Between an air cylinder and its brake pad there has to be a part that pushes the pad against a pipe wall with up to 10.8 kN and passes 6.5 kN of braking force to two guide rods. From its centre, the cylinder's rod comes in with an M20 x 1.5 thread 19 mm long, the guide rods with M16 studs 19 mm long at 72 mm to each side; the polyurethane pad, 148 x 64 mm, lies flat on the other face and has two M10 inserts at 35 mm to each side. Pads wear and are changed on site; 60 holders a year, outdoors.

Everything meets on two parallel faces, so this can be a flat S355 plate, laser-cut and tapped, with no welding.

The studs are 19 mm long. A 20 mm plate takes their whole thread and keeps their tips 1 mm below the face on which the pad lies. Bending isn't critical at that thickness: half the push, 5.4 kN, acts 37 mm from the middle, where 44 mm of width is left beside the M20 hole. That makes 68 MPa.

The plate is as high as the pad, 64 mm, but 176 mm long, because the M16 threads need metal outside them: 8 mm is left at each end. The corners have a 5 mm radius.

Two plain 11 mm holes let M10 screws reach the pad from behind, so a worn pad comes off while the holder stays on its rods.

The part in CadQuery (millimetres):

```python
"""Pad holder."""

import cadquery as cq

PAD_H = 64
PAD_SCREW_X = 35
HOLDER_L, HOLDER_T = 176, 20
GUIDE_X = 72


def make_pad_holder():
    return (
        cq.Workplane("XY")
        .rect(HOLDER_L, PAD_H)
        .extrude(HOLDER_T)
        .edges("|Z")
        .fillet(5)
        .faces(">Z")
        .workplane(origin=(0, 0, HOLDER_T))
        .hole(20)
        .pushPoints([(-GUIDE_X, 0), (GUIDE_X, 0)])
        .hole(16)
        .pushPoints([(-PAD_SCREW_X, 0), (PAD_SCREW_X, 0)])
        .hole(11)
    )


result = make_pad_holder()
```
